- Joins two folding blades to a drone motor's shaft. 80,000 a year, four to an aircraft.
- Datum: the motor's collar face, 14 mm across, on the shaft axis.
- Shaft: 5 mm, with a flat 1.9 mm from the axis that starts 1 mm up. It ends at 13 mm.
- A cap 15.6 mm across, with a socket 3.5 mm deep for the shaft's end, is screwed down on top and clamps this part to the collar.
- Blade roots: 7.2 mm wide with a round end, 2.4 mm thick, mid-height at 8.5 mm. They pivot 13.5 mm either side of the axis and swing about 100° each way.
- Pivot screws: head 4.4 mm across, 2.6 mm shoulder 4.9 mm long, M2 thread, lock nut 4 mm across flats.
- Load at 9,000 rpm: 80 N outward from each blade and 0.05 N·m from the shaft.

The blades' pull sets the shape: 80 N on each pivot, shared by two ears. The upper ear is 1.3 mm thick and about 8.7 mm wide at its 2.7 mm hole, so 40 N over 7.8 mm² gives 5 MPa. PA6-GF30 carries that easily and moulds the whole shape in one shot, with two slides for the forks.

Each fork is 2.6 mm high, which leaves the blade 0.1 mm above and below. Its floor lies 4.5 mm from the pivot: the round end of the root passes it, and the blade's side lands on it at the end of the swing.

The lower ear is 1.6 mm thick and has a hexagon pocket, so the nut can't turn while the screw goes in.

The hub is 11.1 mm high. The shaft then stands 1.9 mm out of it, within the cap's socket, and the cap clamps hub and not shaft. A ring-shaped pocket around the bore keeps the walls even, against sink marks.

The model, in CadQuery:

```python
"""Propeller hub. z = 0 is the motor's mounting face; the collar face, the brief's datum, lies at z = 17.5."""

from math import cos, radians
import cadquery as cq

COLLAR_Z = 17.5
SHAFT_D = 5
SHAFT_FLAT = 1.9
HUB_D, BLADE_Z, PIVOT_R, ROOT_W, ROOT_T, EAR_T, FORK_PLAY = 16, 26, 13.5, 7.2, 2.4, 1.3, 0.1
HUB_TOP = BLADE_Z + ROOT_T / 2 + FORK_PLAY + EAR_T
SHOULDER_D = 2.6
LOWER_EAR_T = 1.6
NUT_FLATS = 4
NUT_SUNK = 1.2


def turned(profile, u=0):
    """A profile of (radius, z) revolved about the upright axis through x = u."""
    return cq.Workplane("XZ", origin=(u, 0, 0)).polyline(profile).close().revolve(360, (0, 0, 0), (0, 1, 0))


FORK = (BLADE_Z - ROOT_T / 2 - FORK_PLAY, BLADE_Z + ROOT_T / 2 + FORK_PLAY)
FORK_X, NUT_Z = PIVOT_R - ROOT_W / 2 - 0.9, FORK[0] - LOWER_EAR_T

tip, low = PIVOT_R + 4.2, BLADE_Z - 5.6
outline = (
    cq.Sketch()
    .polygon([(3, -6.2), (tip, -3.6), (tip, 3.6), (3, 6.2), (-3, 6.2), (-tip, 3.6), (-tip, -3.6), (-3, -6.2), (3, -6.2)])
    .vertices(">X or <X")
    .fillet(3.7)
    .reset()
)
hub = cq.Workplane("XY", origin=(0, 0, HUB_TOP)).placeSketch(outline).extrude(low - HUB_TOP, taper=1)

for side in (1, -1):
    underside = (
        cq.Workplane("XZ")
        .polyline([(side * 6, low - 0.5), (side * (tip + 1), low - 0.5), (side * (tip + 1), NUT_Z), (side * (FORK_X + 1.5), NUT_Z)])
        .close()
        .extrude(9, both=True)
    )
    boss = cq.Workplane("XY", origin=(side * PIVOT_R, 0, NUT_Z + 0.5)).circle(6.7 / 2).extrude(-(NUT_SUNK + 0.5), taper=2)
    ring = turned([(2.35, HUB_TOP), (3.3, HUB_TOP), (3.15, HUB_TOP + 0.3), (2.45, HUB_TOP + 0.3)], side * PIVOT_R)  # ring round the screw's head
    hub = hub.cut(underside).union(boss).union(ring)

hub = hub.union(
    turned([(0, COLLAR_Z), (5.8, COLLAR_Z), (5.9, low - 0.6), (HUB_D / 2 - 0.7, low - 0.5), (HUB_D / 2 - 0.15, low + 0.3), (HUB_D / 2, HUB_TOP), (0, HUB_TOP)])
)
hub = hub.cut(turned([(4.3, HUB_TOP), (6.5, HUB_TOP), (6.3, low + 1), (4.5, low + 1)]))

r, waist = SHAFT_D / 2 + 0.03, (COLLAR_Z + HUB_TOP) / 2
bore = turned([(0, COLLAR_Z), (r + 0.35, COLLAR_Z), (r + 0.05, COLLAR_Z + 0.3), (r, waist), (r + 0.05, HUB_TOP), (0, HUB_TOP)])
flat = (
    cq.Workplane("XZ")
    .polyline([(SHAFT_FLAT + 0.08, COLLAR_Z + 1.2), (4, COLLAR_Z + 1.2), (4, HUB_TOP), (SHAFT_FLAT + 0.09, HUB_TOP), (SHAFT_FLAT + 0.03, waist)])
    .close()
    .extrude(3, both=True)
)
hub = hub.cut(bore.cut(flat))

for side in (1, -1):
    fork = cq.Workplane("XY", origin=(side * (FORK_X + tip + 1) / 2, 0, BLADE_Z)).box(tip + 1 - FORK_X, 18, FORK[1] - FORK[0])
    pivot = cq.Workplane("XY", origin=(side * PIVOT_R, 0, NUT_Z))
    screw = pivot.circle((SHOULDER_D + 0.1) / 2).extrude(HUB_TOP - NUT_Z)
    nut = pivot.polygon(6, (NUT_FLATS + 0.1) / cos(radians(30))).extrude(-NUT_SUNK)
    hub = hub.cut(fork).cut(screw).cut(nut)

result = hub
```
